Each of a delta printer's three towers needs an upright that carries the carriage's rail. Heights are from its lower end, depths from its inner face.
- It stands between a socket floor at 0 and a lid at 1,478 mm. Both sockets are 20.4 wide and 40.6 deep.
- A 12 mm rail lies on the inner face from 86 to 1,426, with M3 screws at most 100 mm apart on the centre line.
- Behind it, at depth 40, a 20 x 60 slotted profile is drawn on by M5 screws at 100, 420, 740, 1,060 and 1,380.
- Side screws: M5 at depth 30, heights 25 and 45; M5 at depth 10, heights 1,415 and 1,435; M4 at depths 10 and 30, height 1,473. Cable clips go anywhere along the sides.
- On two of the three towers an M4 screw on the inner face, at height 70, holds an earth tag. The third tower's tag is on the rear profile.
- The carriage can push or pull the rail inward or outward with 55 N.
- Dry workshop; 60 a year.

Every neighbour screws on along a straight line, and some may go anywhere on it. A stock 20 x 40 slotted profile in 6063-T6 answers all of them with sliding nuts and no drilled holes. A solid bar would need more than twenty tapped holes and weigh far more.

The 40 mm side lies in the direction of the carriage's push, where depth gives most stiffness. One slot faces the rail, one faces the rear profile, and two on each side fall at depths 10 and 30, where the side screws are.

It is sawn square to 1,478 mm, the full distance between socket floor and lid. With only 0.2 mm of play on each side, a sawn burr would catch in the sockets, so both ends are chamfered 0.4 mm all round. Black anodising protects the surface from handling. It also insulates, so the nut behind an earth tag needs teeth that bite through it.

The model, in CadQuery:

```python
"""Tower stem. Its lower end is at z = 0 and its inner face at x = -20, so depth is x + 20. HEIGHT and the Z_ values count from the printer's floor."""

import cadquery as cq

HEIGHT = 1500
CELL, SLOT, LIP, CORE = 20, 6.2, 1.6, 4.2  # 20 series profile, slot 6
Z_TOWER = 20
SOCKET_LID = 2  # the top corner closes over the tower's sawn end
Z_END = HEIGHT - SOCKET_LID
TOWER = Z_END - Z_TOWER
EDGE_BREAK = 0.4  # chamfer round both sawn ends
UP = (True, True, False)


def mirrored(points):
    return [*points, *((-x, y) for x, y in points[::-1])]


def profile(cells):
    """The section of a slotted profile, its cells along x."""
    groove = mirrored([(SLOT / 2, 11), (SLOT / 2, 10 - LIP), (5.5, 10 - LIP), (5.5, 6.7), (2.7, 3.9)])
    void = mirrored([(2.8, 8.2), (2.8, 6), (6.1, 2.7), (6.1, -2.7), (2.8, -6), (2.8, -8.2)])
    groove_cut = cq.Workplane("XY").polyline(groove).close().extrude(TOWER)
    void_cut = cq.Workplane("XY").polyline(void).close().extrude(TOWER)
    core_cut = cq.Workplane("XY").circle(CORE / 2).extrude(TOWER)

    section = cq.Workplane("XY").box(cells * CELL, CELL, TOWER, centered=UP).edges("|Z").fillet(1)
    for k in range(cells):
        x = (k - (cells - 1) / 2) * CELL
        for turn in (0, 180, *([90] if k == 0 else []), *([270] if k == cells - 1 else [])):
            section = section.cut(groove_cut.rotate((0, 0, 0), (0, 0, 1), turn).translate((x, 0, 0)))
        if k:
            section = section.cut(void_cut.translate((x - CELL / 2, 0, 0)))
        section = section.cut(core_cut.translate((x, 0, 0)))
    return section


cells = 2

bar = (
    cq.Workplane("XY")
    .box(cells * CELL, CELL, TOWER, centered=UP)
    .edges("#Z")
    .chamfer(EDGE_BREAK)
    .intersect(profile(cells))
)

result = bar
```
